The base of a wheeled engine crane ends at the back in a crossbeam, which is this part. Two square outriggers, 60 x 60 mm, slide into its ends and are moved by hand; each carries a caster whose plate comes to 388 mm from the crane's middle when pushed right in. An M10 screw from behind locks each one, 330 mm either side of the middle, in a nut with a 12.4 mm collar 1.2 mm high. Two 70 x 70 mm steel stubs are welded to the front face, centred 185 mm either side of the middle and splayed 10°. Each caster can push up with 7.2 kN as far out as 583 mm. Floors are damp and oily, and 2,000 are needed a year.

The beam has to guide the outriggers and carry their bending into the stubs. A 70 x 70 x 4 box tube in S355 does both: its 62 mm bore leaves 1 mm on each side of a 60 mm outrigger, and its outside matches the stubs, so the welds run between flush faces.

Bending is worst at the stub's outer edge, about 221 mm out: 7.2 kN x 362 mm / 20,600 mm³ = 127 MPa, well under the 355 MPa yield.

It is 770 mm long, so each end stops 3 mm short of the pushed-in caster plate. Two 12.5 mm holes, 330 mm from the middle, go through the rear wall only and centre the nuts' collars.

The tube is sawn and drilled in a jig, then powder coated after welding with its ends plugged. Paint in the bore would scrape off, so the bore is greased instead.

The model, in CadQuery:

```python
"""Rear tube."""

import cadquery as cq

REAR_TUBE = (70, 70, 4)
CORNER = 2  # outside corner radius, in walls
REAR_HALF, LOCK_Y, LOCK_HOLE = 385, 330, 12.5

width, depth, wall = REAR_TUBE

bore = (
    cq.Workplane("XY")
    .box(2 * REAR_HALF, width - 2 * wall, depth - 2 * wall)
    .edges("|X")
    .fillet((CORNER - 1) * wall)
)

lock_holes = (
    cq.Workplane("XZ")
    .pushPoints([(-LOCK_Y, 0), (LOCK_Y, 0)])
    .circle(LOCK_HOLE / 2)
    .extrude(width)
)

tube = (
    cq.Workplane("XY")
    .box(2 * REAR_HALF, width, depth)
    .edges("|X")
    .fillet(CORNER * wall)
    .cut(bore)
    .cut(lock_holes)
)

result = tube
```
